Four identical feet carry a 90 g walking toy on a desk top. Please design one that serves both front and rear, left and right.

Each leg is a 2.5 mm sheet on edge and ends in a tab 7 mm long, which goes 2.3 mm down into the foot. A tapping screw with a head 4.6 mm across comes from below into the tab's end. The tabs of a left and a right foot are 33.3 mm apart, and the feet pass each other as the legs swing, with a millimetre or so of sideways play.

At the end of each stride the toy stands on its toes, and to keep it from tipping these must touch the desk at least 15 mm ahead of the tab's middle. Walking backward it needs some heel as well. It should look like a dinosaur's foot. Quantity: 80,000 a year, in sheet that varies by 0.2 mm.

One flat shape does for both sides if it can be turned over, so nothing on it depends on which face is up. It is 2.5 mm plywood, laser-cut and painted.

From the middle of the slot the toes reach 18.7 mm forward, and even the notches between them lie 15.5 mm ahead. The heel reaches 10 mm back. Four arcs form the toes.

Across, the foot is uneven. The narrow side extends 11.7 mm and goes inward, which leaves 9.9 mm between a left and a right foot as they pass. The wide side extends 14.7 mm outward, where nothing is in the way, and broadens the stance.

The slot is 7.25 x 2.75 mm, loose enough for the thickest leg. The screw's 4.6 mm head bridges it and clamps the foot to the leg. The head stands below the sole, so the toy sometimes rests on it; I accept that to keep the foot a plain sheet.

The model, in FreeCAD:

```python
"""Foot."""

import FreeCAD as App
import Part
from FreeCAD import Vector

T = 2.5  # plywood, 2.3 to 2.7 as bought
SLIP = 0.25  # every slot is so much wider than the sheet, and the slot of a screwed tab so much longer
ANKLE_TAB_L = 7
FOOT_HEEL = [(-13.5, -14.7), (0, -13.5), (7.5, -9.5), (10, -3), (8.3, 3.5), (3, 8), (-6, 11), (-13.5, 11.7)]
FOOT_TOES = [FOOT_HEEL[-1], (-16.5, 9.2), (-15.5, 5.5), (-18.7, 2.3), (-17, -1.5), (-18.7, -5.3), (-15.5, -8.5), (-16.5, -12.2), FOOT_HEEL[0]]

heel = Part.BSplineCurve()
heel.interpolate([Vector(x, y, 0) for x, y in FOOT_HEEL])
edges = [heel.toShape()]
for k in range(0, len(FOOT_TOES) - 1, 2):
    edges.append(Part.Arc(*[Vector(x, y, 0) for x, y in FOOT_TOES[k:k + 3]]).toShape())
foot = Part.Face(Part.Wire(edges)).extrude(Vector(0, 0, T))

slot_l, slot_w = ANKLE_TAB_L + SLIP, T + SLIP
foot = foot.cut(Part.makeBox(slot_l, slot_w, T, Vector(-slot_l / 2, -slot_w / 2, 0)))

result = foot
Part.show(result)
```
